The tail rotor of a model helicopter sits on this shaft, which turns at 8,400 rpm. Distances run along the shaft from the outer face of its first bearing.

- Two ball bearings with a 5 mm bore, at 0 to 5 and 35 to 40 mm. A housing wall with an 8.5 mm opening lies against the first bearing's outer face.
- A bevel gear with a 5 mm bore and a 2 mm cross hole at 8.4 mm.
- A loose spacer, bore 5.1, at 16 to 35 mm, between the gear and the second bearing. Another housing wall lies against that bearing's far face.
- A brass sleeve, bore 5.05, slides to and fro between 40 and 75 mm to set the blades' pitch.
- The rotor hub has a 5 mm bore from 75 to 87 mm, with an M3 set screw at 81 mm.
- Torque: 0.4 N m.
- The gear end runs in grease; the rotor end is in the open.
- Make two a year.

Every neighbour fits a 5 mm shaft, and the pinned gear holds it endways between the first bearing and the spacer, so a plain shaft without steps does the job, and hardened ground shafting comes in that size ready for bearings. Its hard surface also suits the brass sleeve that slides on it. Apart from one hole and one flat, it only has to be cut, faced and chamfered.

I make it 86 mm long: flush with the first bearing, and 1 mm short of the hub's far face so that nothing sticks out.

A 2 mm hole is drilled through with carbide at 8.4 mm for the gear's pin. For the hub's set screw I grind a flat 6 mm long and 0.5 deep, centred on 81 mm. The screw then locks against a face, and the mark it leaves stays below the shaft's surface, so the hub still slides off.

Torsion in the plain shaft is 16 × 400 / (π × 5³) = 16 MPa, which leaves ample margin for the cross hole.

CAD program (CadQuery, mm):

```python
"""Tail shaft."""

import cadquery as cq

SHAFT_FLAT = (6, 0.5)
MITRE_PIN = 14.6
TAIL_SHAFT_Y = -23
TAIL_HUB_Y = 58
SHAFT_D, SHAFT_L = 5, 86
EDGE = 0.3

r = SHAFT_D / 2

# a turned piece with a lead-in chamfer at each end
shaft = cq.Workplane("XY").circle(r).extrude(SHAFT_L).faces("<Z or >Z").edges().chamfer(EDGE)

# cross hole
pin_hole = (
    cq.Workplane("YZ")
    .center(0, -MITRE_PIN - TAIL_SHAFT_Y)
    .circle(2 / 2)
    .extrude(3, both=True)
)

# a flat for a set screw
flat = (
    cq.Workplane("XY")
    .box(2 * r, 1, SHAFT_FLAT[0], centered=(True, False, True))
    .translate((0, r - SHAFT_FLAT[1], TAIL_HUB_Y - TAIL_SHAFT_Y))
)

result = shaft.cut(pin_hole).cut(flat)
```
